Side plate on a robot's turret. It carries a seal's running sleeve on the shoulder axis and leads a 44 mm cable bundle into the turning arm. Datum: shoulder axis; x rearward, z up.

- Turret face: M8 threads at (120, -241), (210, -241), (300, -241), (340, -190), (300, -144), (240, -144), (180, -144). 8 mm dowels, 10 proud, at (126, -200) and (354, -160).
- Sleeve: bore 152, length 22, pressed on, concentric with the axis, on the arm's side.
- Cable window: x 250 to 326, z -226 to -158.
- Cable clamp outside: M6 at (222, -220), (222, -160).
- Tool access to screws behind: (204, -220), (204, -160).
- Outer cover on a flat gasket: M6 at radius 111, angles 62, 107, 152 and 197°, and at (-48, -109), (12, -168), (78, -238), (377, -244), (377, -188), (377, -132), (272, -121), (174, -47).
- Coolant outside; no arm load; 200 a year.

The plate carries covers, cables and a seal but no arm load, so cast A356 is enough. Sand casting forms the plate and its hollow spigot together; the faces and the spigot are then machined.

The plate is 14 mm thick. Counterbores 9 mm deep sink the M8 heads below the outer face, so the cover's gasket lies flat, and leave 5 mm under them.

The spigot is 152.08 mm across for the press fit, with a 138 mm bore. The bore flares toward the cover, to lead the bundle in. The flare alone would leave a 120° corner at the outer face, and square edges at the bore's arm end and the window's outer rim, for the bundle to chafe on. All three are rounded to 2 mm, after the faces are machined.

Two dowels put the seal on the axis. One enters a reamed hole. The other enters a slot 8.04 wide and 10 long that points at the first, so the scatter in their distance cannot jam the plate.

Two 13 mm holes let a driver reach the screws behind.

The model, in build123d:

```python
"""Cheek. The shoulder axis runs along y through x = -150, z = 600. The turret face is y = -226; the cover lies toward -y and the arm toward +y."""

import math
from dataclasses import dataclass, replace
from functools import cache
from build123d import *

def plan(z):
    """Seen from above: (x, y)."""
    return Plane.XY.offset(z)


def side(y):
    """Seen from the cover's side: (x, z)."""
    return Plane.XZ.offset(-y)


def far(y):
    """Seen from the arm's side: (-x, z)."""
    return Plane((0, y, 0), x_dir=(-1, 0, 0), z_dir=(0, 1, 0))


def at(plane, u, v, turn=0):
    """The plane with its origin moved to (u, v), and turned about its normal."""
    return Plane(plane.location * Pos(u, v) * Rot(0, 0, turn))


def aimed(plane, centre, spot):
    """The plane with its origin moved to a spot, and its x axis pointing away from a centre."""
    return at(plane, *spot, math.degrees(math.atan2(spot[1] - centre[1], spot[0] - centre[0])))


def flip(plane):
    return Plane(plane.origin, x_dir=plane.x_dir, z_dir=-plane.z_dir)


def polar(r, angle):
    return r * math.cos(math.radians(angle)), r * math.sin(math.radians(angle))


def box(u0, u1, v0, v1, r=0):
    """The corners (u, v, radius) of a rectangle."""
    return [(u0, v0, r), (u1, v0, r), (u1, v1, r), (u0, v1, r)]


PITCH = {3: 0.5, 4: 0.7, 5: 0.8, 6: 1, 8: 1.25, 10: 1.5, 12: 1.75, 16: 2, 20: 2.5}  # ISO 261, coarse
CLEARANCE = {3: 3.4, 4: 4.5, 5: 5.5, 6: 6.6, 8: 9, 10: 11, 12: 13.5, 16: 17.5, 20: 22}  # ISO 273, medium
COUNTERBORE = {3: 6.5, 4: 8, 5: 10, 6: 11, 8: 15, 10: 18, 12: 20, 16: 26}
LEAD = 0.5  # lead-in chamfer of bores, spigots and shaft ends
TUBE_TIGHT = 0.08
SLOT_SLIP, SLOT_RUN = 0.04, 1  # a dowel's play across its slot, and its room toward each end
GASKET, SPOT_FACE = 1, 1.5


@dataclass(frozen=True)
class Holes:
    """Holes that go down from a plane. kind: drill, ream, tap, or sink for a flat bottom."""
    plane: Plane
    spots: list
    d: float
    depth: float
    kind: str = "drill"
    through: bool = False
    fine: float = 0

    @property
    def pitch(self):
        return self.fine or PITCH[self.d]

    @property
    def core(self):
        """The tap drill, and how deep it goes."""
        return round(self.d - self.pitch + 0.01, 1), self.depth + (0 if self.through else 2 * self.pitch)

    @property
    def places(self):
        return [self.plane.location * Pos(*spot) for spot in self.spots]

    @property
    def threads(self):
        return [{"male": False, "d": self.d, "pitch": self.pitch, "from": list(p.position), "to": list((p * Pos(0, 0, -self.depth)).position)} for p in self.places]


@dataclass(frozen=True)
class Bolts:
    """Socket screws across a joint face, whose normal points to their heads. sunk: depth of the counterbore; through: thickness of a piece tapped right through."""
    plane: Plane
    spots: list
    d: float
    grip: float
    length: float
    sunk: float = 0
    through: float = 0

    @property
    def clear(self):
        return Holes(self.plane.offset(self.grip + self.sunk), self.spots, CLEARANCE[self.d], self.grip + self.sunk, through=True)

    @property
    def counterbore(self):
        return Holes(self.plane.offset(self.grip + self.sunk), self.spots, COUNTERBORE[self.d], self.sunk, "sink")

    @property
    def tapped(self):
        return Holes(self.plane, self.spots, self.d, self.through or math.ceil(self.length - self.grip + 2 * PITCH[self.d]), "tap", bool(self.through))

    @property
    def places(self):
        return [self.plane.location * Pos(*spot, self.grip) for spot in self.spots]

    def on(self, plane):
        """The pattern of a piece that stands on this plane, in the frame of the link."""
        return replace(self, plane=Plane(plane.location * self.plane.location))


@dataclass(frozen=True)
class Slot:
    """A slot with a lead-in that goes down from a plane, for the dowel that clocks a piece. It lies along the plane's x, in line with the pilot or dowel that centres the piece."""
    plane: Plane
    dowel: float
    depth: float
    through: bool = False

    def sketch(self, by=0):
        """Its outline, moved inward."""
        return slot(self.dowel + 2 * (SLOT_RUN - by), self.dowel + SLOT_SLIP - 2 * by)


SHOULDER_X, SHOULDER_Z = -150, 600
TRUNK_X = 176
TRUNK_Z = 78
CHEEK_Y = -226
CHEEK_WALL = 18
CHEEK_WINDOW = box(100, 176, 374, 442, 20)
COVER_FLANGE = 8
COVER_GRIP = COVER_FLANGE + GASKET - SPOT_FACE
CHEEK = [(SHOULDER_X, SHOULDER_Z, 122), (-48, 384, 40), (224, 354, 12), (224, 470, 12), (165, 640, -158)]
CHEEK_FACE = -240
SLEEVE_WALL, TRACK_L = 4, 22  # of the hardened sleeve that the seal runs on
CHEEK_TRACK = 160
CHEEK_SPIGOT = (CHEEK_TRACK - 2 * SLEEVE_WALL + TUBE_TIGHT, 138, TRACK_L)  # outside, bore, length
CHEEK_EASE = 2  # rounding of the edges that the bundle passes: both ends of the bore, and the window's outer rim
CHEEK_DOWEL, CHEEK_DOWELS = (8, 20), [(-24, 400), (204, 440)]  # they put the spigot on the shoulder axis
CHEEK_DOWEL_HOLES = Holes(side(CHEEK_FACE), CHEEK_DOWELS[:1], CHEEK_DOWEL[0], CHEEK_Y - CHEEK_FACE, "ream", True)
CHEEK_DOWEL_SLOT = Slot(flip(aimed(side(CHEEK_Y), *CHEEK_DOWELS)), CHEEK_DOWEL[0], CHEEK_DOWEL_HOLES.depth, True)
CHEEK_BOLTS = Bolts(side(CHEEK_Y), [(-30, 359), (60, 359), (150, 359), (190, 410), (150, 456), (90, 456), (30, 456)], 8, 5, 16, sunk=9, through=CHEEK_WALL)
CHEEK_COVER_BOLTS = Bolts(side(CHEEK_FACE), [(SHOULDER_X + u, SHOULDER_Z + v) for u, v in (polar(111, a) for a in (62, 107, 152, 197))]
                          + [(-198, 491), (-138, 432), (-72, 362), (227, 356), (227, 412), (227, 468), (122, 479), (24, 553)], 6, COVER_GRIP, 16, SPOT_FACE, through=CHEEK_Y - CHEEK_FACE)
CLAMP_SIZE = (20, 76, 30)
CLAMP_BOLTS = Bolts(plan(0), [(0, -30), (0, 30)], 6, 2 * CLAMP_SIZE[2] - 7, 60, sunk=7)
TRUNK_CLAMP_AT = at(far(-CLAMP_SIZE[2]), -TRUNK_X, TRUNK_Z)
TURRET_CLAMP_AT = at(side(-110), 54, 410)
CHEEK_CLAMP_AT = at(side(CHEEK_FACE), 72, 410, 180)
ARM_CLAMP_AT = at(side(-136), 0, 54, 90)
UPPER_CLAMP_AT = at(side(-118), 0, -186, 90)
DUCT_SLOPE = 122
DUCT_CLAMP_AT = at(side(-225), *polar(160, DUCT_SLOPE), DUCT_SLOPE)
CLAMP_AT = {"Trunk": ("base", TRUNK_CLAMP_AT), "Turret": ("turret", TURRET_CLAMP_AT), "Cheek": ("turret", CHEEK_CLAMP_AT),
            "Arm": ("lower arm", ARM_CLAMP_AT), "Upper": ("upper arm", UPPER_CLAMP_AT), "Duct": ("elbow", DUCT_CLAMP_AT)}
TRUNK_CLAMP_TAPS, TURRET_CLAMP_TAPS, CHEEK_CLAMP_TAPS, ARM_CLAMP_TAPS, UPPER_CLAMP_TAPS, DUCT_CLAMP_TAPS = (CLAMP_BOLTS.on(plane).tapped for _, plane in CLAMP_AT.values())  # all blind
TURRET_DRIVER_HOLES, CHEEK_DRIVER_HOLES = (Holes(TURRET_CLAMP_AT.offset(TURRET_CLAMP_AT.origin.Y - y), CLAMP_BOLTS.spots, 13, depth, through=True)
                                           for y, depth in ((CHEEK_Y, CHEEK_WALL), (CHEEK_FACE, CHEEK_Y - CHEEK_FACE)))


def outline(corners):
    """A sketch through corners (u, v) or (u, v, radius)."""
    arcs = []
    for a, b, c in zip(corners[-1:] + corners[:-1], corners, corners[1:] + corners[:1]):
        p, r = Vector(b[:2]), b[2] if len(b) > 2 else 0
        u, v = (Vector(a[:2]) - p).normalized(), (Vector(c[:2]) - p).normalized()
        half = math.acos(max(-1, u.dot(v))) / 2
        arcs.append([p + u * (r / math.tan(half)), p + (u + v).normalized() * (r / math.sin(half) - r), p + v * (r / math.tan(half))] if r else [p])
    return joined(arcs)


def belt(circles):
    """A sketch drawn taut, anticlockwise, round circles (u, v, radius); a negative radius is a hollow."""
    normals = [math.atan2(b[1] - a[1], b[0] - a[0]) - math.acos((a[2] - b[2]) / math.dist(a[:2], b[:2])) for a, b in zip(circles, circles[1:] + circles[:1])]
    arcs = []
    for (u, v, r), start, stop in zip(circles, normals[-1:] + normals[:-1], normals):
        sweep = (stop - start) % math.tau - (math.tau if r < 0 else 0)
        arcs.append([Vector(u + r * math.cos(start + sweep * k / 2), v + r * math.sin(start + sweep * k / 2)) for k in range(3)])
    return joined(arcs)


def joined(arcs):
    """The face inside points and three-point arcs, with straight lines between them."""
    edges = []
    for arc, following in zip(arcs, arcs[1:] + arcs[:1]):
        if len(arc) == 3:
            edges.append(Edge.make_three_point_arc(*arc))
        if (following[0] - arc[-1]).length > 1e-6:
            edges.append(Edge.make_line(arc[-1], following[0]))
    return Face(Wire(edges))


def slot(length, width):
    return belt([((width - length) / 2, 0, width / 2), ((length - width) / 2, 0, width / 2)])


def slab(plane, sketch, length, top=0, bottom=0, lean=0):
    """A sketch extruded along the plane's normal, with lean degrees of draft, and with its far and near edges rounded."""
    with BuildPart(mode=Mode.PRIVATE) as body:
        extrude(sketch, amount=length, dir=(0, 0, 1))
        if lean:
            draft([f for f in body.faces() if abs(f.normal_at().Z) < 0.5], Plane.XY, lean)
        for r, end in ((top, -1), (bottom, 0)):
            if r:
                fillet(body.faces().filter_by(Plane.XY).sort_by(Axis.Z)[end].edges(), r)
    return plane.location * body.part


def pad(plane, sketch, length, top=0, bottom=0, lean=0, mode=Mode.ADD):
    """Adds a slab on a plane, or one on each of a list of planes."""
    body = slab(Plane.XY, sketch, length, top, bottom, lean)
    add([p.location * body for p in (plane if isinstance(plane, list) else [plane])], mode=mode)


def pocket(plane, sketch, length, top=0, bottom=0, lean=0):
    pad(plane, sketch, length, top, bottom, lean, Mode.SUBTRACT)


def spun(profile):
    """A profile of corners (radius, height) or (radius, height, rounding) revolved about z."""
    with BuildPart(mode=Mode.PRIVATE) as body:
        revolve(Plane.XZ * outline(profile), Axis.Z)
    return body.part


def turned(plane, profile, mode=Mode.ADD):
    add(plane.location * spun(profile), mode=mode)


def steps(*rows):
    """The side of a stepped shaft or bore from rows (diameter, from, to), with sharp corners."""
    return [(d / 2, z) for d, z0, z1 in rows for z in (z0, z1)]


def lathe_profile(outside, bore=()):
    """The closed profile of rows along rising z, with a lead-in on every edge that stands out."""
    loop = steps(*outside) + (steps(*bore)[::-1] or [(0, outside[-1][2]), (0, outside[0][1])])
    loop = [p for p, q in zip(loop, loop[1:] + loop[:1]) if p != q]
    profile = []
    for a, b, c in zip(loop[-1:] + loop[:-1], loop, loop[1:] + loop[:1]):
        u, v = Vector(b) - Vector(a), Vector(c) - Vector(b)
        if b[0] and u.cross(v).Z > 0 and min(u.length, v.length) > 2.1 * LEAD:
            profile += [tuple(Vector(b) - u.normalized() * LEAD)[:2], tuple(Vector(b) + v.normalized() * LEAD)[:2]]
        else:
            profile.append(b)
    return profile


def drill(*patterns):
    tools = []
    for holes in patterns:
        r = holes.d / 2
        profile = [(0, 0), (r, 0), (r, -holes.depth), (0, -holes.depth)]
        if holes.kind == "tap" and not holes.through:
            core, deep = holes.core
            profile[-1:] = [(core / 2, -holes.depth), (core / 2, -deep), (0, -deep)]
        elif holes.kind == "ream" and not holes.through:
            profile[-1:] = [(r - 0.1, -holes.depth), (r - 0.1, -holes.depth - 1), (0, -holes.depth - 1)]
        tool = spun(profile)
        tools += [place * tool for place in holes.places]
    if tools:
        add(tools, mode=Mode.SUBTRACT)


def dowel_slot(cut):
    pocket(flip(cut.plane), cut.sketch(), cut.depth)
    pocket(flip(cut.plane), cut.sketch(-LEAD), 2 * LEAD, lean=45)


def sunk(bolts):
    """The clearance holes of screws, and their counterbores or spot faces."""
    return [bolts.clear, bolts.counterbore]


CHEEK_AXIS = at(far(CHEEK_Y), -SHOULDER_X, SHOULDER_Z)


@cache
def cheek_casting():
    spigot, inside, length = CHEEK_SPIGOT
    with BuildPart() as cheek:
        pad(side(CHEEK_Y), belt(CHEEK), CHEEK_Y - CHEEK_FACE, lean=1)
        turned(CHEEK_AXIS, lathe_profile([(spigot, -2, length)]))
        turned(CHEEK_AXIS, [(0, -20), (inside / 2 + 8, -20), (inside / 2, -6, 10), (inside / 2 + 1, length + 1), (0, length + 1)], Mode.SUBTRACT)
        pocket(side(CHEEK_Y + 5), outline(CHEEK_WINDOW), 24, lean=-2)
        faces = cheek.faces().sort_by(Axis.Y)  # the first is the outer face, the last the spigot's end
        fillet([edge for face in (faces[0], faces[-1]) for wire in face.inner_wires() for edge in wire.edges()], CHEEK_EASE)
    return cheek.part


with BuildPart() as cheek:
    add(cheek_casting())
    drill(*sunk(CHEEK_BOLTS), CHEEK_COVER_BOLTS.tapped, CHEEK_CLAMP_TAPS, CHEEK_DOWEL_HOLES, CHEEK_DRIVER_HOLES)
    dowel_slot(CHEEK_DOWEL_SLOT)

result = cheek.part
```
